- An M4 screw and lock nut pass right through a thin-walled landing leg and hold the eye of a brace against its side. This piece keeps the screw from crushing the leg.
- Leg: aluminium tube, 25.4 mm outside, 1.6 mm wall. The screw crosses its axis at a right angle.
- The leg's cross hole is drilled to suit this piece, up to 8 mm; a larger hole would weaken the leg too much.
- The brace eye bears on one end, with 9 mm outside diameter; the 7 mm nut bears on the other.
- Load: 2.5 kN of clamping force, plus a 150 N pull from the brace.
- Forty a year, used outdoors.

A bare M4 screw would squeeze the round leg flat long before it was tight. A tube across the leg takes the clamping force instead, and stock tube only needs sawing to length.

I choose 6061-T6 tube of 6.35 mm with a 0.9 mm wall. Its 4.55 mm bore passes the M4 screw, and its outside keeps the leg's hole well under 8 mm. The section is 15.4 mm², so 2.5 kN makes 162 MPa, against a yield of about 240.

The length is 25.4 mm, exactly the leg's diameter. Both ends are then level with the leg's outermost lines: the eye and the nut bear on the bush and can't dent the wall. Being aluminium like the leg, it doesn't set up corrosion in the wet.

The model, in FreeCAD:

```python
"""Leg bush."""

import FreeCAD as App
import Part
from FreeCAD import Vector

HOOP_D = 25.4
LEG_BUSH = (6.35, 0.9)  # tube that keeps the brace screws from crushing the legs


def plain_tube(d, wall, ends):
    base = Vector(0, 0, ends[0])
    length = ends[1] - ends[0]
    outer = Part.makeCylinder(d / 2, length, base)
    inner = Part.makeCylinder(d / 2 - wall, length, base)
    return outer.cut(inner)


result = plain_tube(*LEG_BUSH, (0, HOOP_D))
Part.show(result)
```
